Here is the lower half of the autopilot's housing on a small drone. It supports the circuit board and is stuck by its underside to four 12 mm foam blocks on a 38 x 24 mm grid.

Datum: the middle of the board's top face, which is level with the joint to the upper half. The board is 66 x 41 x 1.6 mm with 2 mm corners, and parts and solder hang up to 2 mm below it. Four 2.2 x 13 mm tapping screws at (±29.5, ±17) mm come from below, through 2.4 mm holes in the board, into the upper half.

Plugs must get in at the edges. A USB plug, 10.6 mm wide, enters at x = -14 on the +Y side and reaches 3 mm below the datum. The upper half has 14 mm wide openings for the data and power plugs at y = 7 on both ends and at x = -18 on the -Y side; carry them down as far. We make 4,000 a year for dry outdoor use.

Bosses, notches and a thin shell in one piece, 4,000 times a year, make this an injection moulding. ABS is tough enough for a light case on foam.

The tray is 70 x 45 mm outside with 1.5 mm walls, leaving 0.5 mm round the board at the rim. It is 5.6 mm deep: the board's 1.6 mm, 2.5 mm of space beneath for solder and parts, and the floor. Four bosses of 4.6 mm diameter hold the board at that height. Their 2.4 mm holes let the screws through to pull the halves together.

The notches are cut down 3.2 mm from the rim, 11.6 mm wide for USB and 14 mm for the other three. Because they open at the parting face, the core can form them without slides. Their sides lean 3° so that the steel shuts off cleanly.

Walls have 1° of draft, and 0.5 mm fillets join the bosses to the floor. The underside stays flat for the foam.

CAD program (build123d, mm):

```python
"""Case base."""

import math
from build123d import *

HIGH = (Align.CENTER, Align.CENTER, Align.MAX)
DRAFT = 1
PCB_T = 1.6
CASE_L = 70
CASE_W = 45
CASE_R = 4
WALL = 1.5
BOARD_Z = 4
BOARD_L = 66
BOARD_W = 41
CASE_SCREWS = (59, 34)
BOSS_D = 4.6
BOSS_FILLET = 0.5
CASE_CLEAR = 2.4
SPLIT_Z = BOARD_Z + PCB_T
USB_X = -14
USB_NOTCH = (11.6, 5.8)
BASE_NOTCH = 3.2
SCALLOP_W = 14
PORTS = ((-BOARD_L / 2, 7, 180), (-18, -BOARD_W / 2, -90), (BOARD_L / 2, 7, 0))  # power, positioning, telemetry: x, y, facing


def turned(x, y, angle):
    a = math.radians(angle)
    return x * math.cos(a) - y * math.sin(a), x * math.sin(a) + y * math.cos(a)


def case_block(height, inset=0):
    """The outside of a half or, with an inset, its room; a negative height points down."""
    with BuildPart() as block:
        with BuildSketch():
            RectangleRounded(CASE_L - 2 * inset, CASE_W - 2 * inset, CASE_R - inset)
        extrude(amount=height, taper=DRAFT)
        fillet(block.faces().sort_by(Axis.Z)[-1 if height > 0 else 0].edges(), 0.5 + WALL - inset)
    return block.part


def boss_roots(half, z):
    return half.edges().filter_by_position(Axis.Z, z - 0.01, z + 0.01).filter_by(lambda edge: edge.is_closed)


def case_notches(openings):
    """Cuts through the wall from the open face: x, y, facing, depth inward, width, height (negative in the base)."""
    with BuildPart() as notches:
        for x, y, facing, depth, width, height in openings:
            with BuildSketch(Plane(Location((x, y, 0), (0, 0, facing)))):
                Rectangle(2 * depth, width)
            extrude(amount=height, taper=3)
    return notches.part


def port_openings(depth, height):
    gap = (CASE_L - BOARD_L) / 2
    return [(x + u, y + v, facing, depth, SCALLOP_W, height) for x, y, facing in PORTS for u, v in [turned(gap, 0, facing)]]


def base_notches():
    """Room for the plugs of the USB socket and the three ports."""
    return case_notches([(USB_X, CASE_W / 2, 90, 2 * WALL, USB_NOTCH[0], -BASE_NOTCH), *port_openings(2 * WALL, -BASE_NOTCH)])


with BuildPart() as base:
    add(case_block(-SPLIT_Z))
    add(case_block(WALL - SPLIT_Z, WALL), mode=Mode.SUBTRACT)
    with Locations((0, 0, -PCB_T)), GridLocations(*CASE_SCREWS, 2, 2):
        Cone(BOSS_D / 2 + 0.05, BOSS_D / 2, BOARD_Z - WALL, align=HIGH)
        fillet(boss_roots(base, WALL - SPLIT_Z), BOSS_FILLET)
        Cone(CASE_CLEAR / 2, CASE_CLEAR / 2 + 0.05, BOARD_Z, align=HIGH, mode=Mode.SUBTRACT)
    add(base_notches(), mode=Mode.SUBTRACT)

result = base.part
```
